In our drone's nose, a gas cylinder plugs into a sliding manifold. Design the housing that guides the manifold and tilts up 15° to meet the cylinder. All sizes are from its pivot, rearward and upward.

- Pivot: a 5 mm cross pin in a fork 34.4 mm wide with 5 mm corner radii. A fork edge 15.4 mm ahead and 11 mm up must stop the tilt.
- Manifold: 23.8 mm across, front face at 36 mm; it slides 11 mm forward and 5 mm back. A screw head on its top, 5.5 mm wide and now at 45 mm, must limit both. A valve neck, 10 mm wide, hangs from it at 56 mm.
- A 20 mm spring, 30 mm long, pushes the manifold back with 25 to 69 N.
- A 6.8 mm lifting spring ends 2 mm ahead of the pivot, 10 mm down.

No greasing. 100 a year.

The manifold must slide freely without grease, so I mill the block from acetal. Forces are under 70 N.

A 24 mm bore gives the manifold 0.1 mm all round. Its floor is at 6 mm, which leaves the spring its 30 mm. The block runs back to 62 mm, so 26 mm of the manifold is guided in use. It is 34 mm wide, with 0.2 mm to the fork on each side, and 32 mm high; the bore's walls are 5 and 4 mm.

The front face lies 12 mm ahead of the pivot. At 15° it meets the fork's edge, as the tilt stop. Its upright edges have 5 mm chamfers, which clear the fork's corners: they leave the face 24 mm wide, and the fork's edge is straight over 24.4 mm, so the face meets only the straight edge, even with the block 0.2 mm to one side. With 3.5 mm chamfers the face would be 27 mm wide and at 15° would cut 0.17 mm into the corner radii, so the tilt would stop at about 14.3°.

A 6 mm slot in the top, from 31.25 to 52.75 mm, lets the screw head travel exactly 11 and 5 mm. An 11 mm slot below starts at 38.5 mm and is open at the rear, so the valve can enter with the manifold. A 7.5 mm pocket, 10 mm deep, holds the lifting spring.

The part in FreeCAD (millimetres):

```python
"""Dock block."""

import FreeCAD as App
import Part
from FreeCAD import Vector

DOCK_STROKE = 11
DOCK_RESERVE = 5
DOCK_PIN = 5
BLOCK_W, BLOCK_H, BLOCK_FROM, BLOCK_TO, BLOCK_BORE, BLOCK_FLOOR, BLOCK_CHAMFER = 34, 32, -12, 62, 24, 6, 5  # the chamfers clear the fork's corner radii
LIFT_Z = -10
LIFT_POCKET = 7.5
LIFT_TO = -2
MANIFOLD_FROM = 36
STOP_AT, STOP_SLOT, PORT_AT, PORT_SLOT = 9, 6, 20, 11
AFT = Vector(0, 1, 0)  # to the tail
STOP_SLOT_ENDS = (MANIFOLD_FROM + STOP_AT - DOCK_STROKE - 2.75, MANIFOLD_FROM + STOP_AT + DOCK_RESERVE + 2.75)  # the stop screw's head is 5.5 across
BLOCK_EYE = DOCK_PIN + 0.2
PORT_SLOT_FROM = MANIFOLD_FROM + PORT_AT - DOCK_STROKE - PORT_SLOT / 2 - 1


def slot(start, end, width, height):
    """A round-ended slot along y, from z = 0 to the height."""
    r = width / 2
    a, b = Vector(-r, start + r, 0), Vector(r, start + r, 0)
    c, d = Vector(r, end - r, 0), Vector(-r, end - r, 0)
    wire = Part.Wire([
        Part.Arc(a, Vector(0, start, 0), b).toShape(),
        Part.LineSegment(b, c).toShape(),
        Part.Arc(c, Vector(0, end, 0), d).toShape(),
        Part.LineSegment(d, a).toShape(),
    ])
    return Part.Face(wire).extrude(Vector(0, 0, height))


block = Part.makeBox(BLOCK_W, BLOCK_TO - BLOCK_FROM, BLOCK_H, Vector(-BLOCK_W / 2, BLOCK_FROM, -BLOCK_H / 2))
corners = [
    e for e in block.Edges
    if abs(e.CenterOfMass.y - BLOCK_FROM) < 1e-4 and abs(e.CenterOfMass.z) < 1e-4
    and abs(e.BoundBox.ZLength - BLOCK_H) < 1e-3
]
block = block.makeChamfer(BLOCK_CHAMFER, corners)

block = block.cut(Part.makeCylinder(BLOCK_BORE / 2, BLOCK_TO, Vector(0, BLOCK_FLOOR, 0), AFT))
block = block.cut(Part.makeCylinder(BLOCK_EYE / 2, BLOCK_W, Vector(-BLOCK_W / 2, 0, 0), Vector(1, 0, 0)))
block = block.cut(Part.makeCylinder(LIFT_POCKET / 2, 20, Vector(0, LIFT_TO, LIFT_Z), AFT * -1))
block = block.cut(slot(STOP_SLOT_ENDS[0], STOP_SLOT_ENDS[1], STOP_SLOT, BLOCK_H))
block = block.cut(slot(PORT_SLOT_FROM, 2 * BLOCK_TO - PORT_SLOT_FROM, PORT_SLOT, -BLOCK_H))

result = block.removeSplitter()
Part.show(result)
```
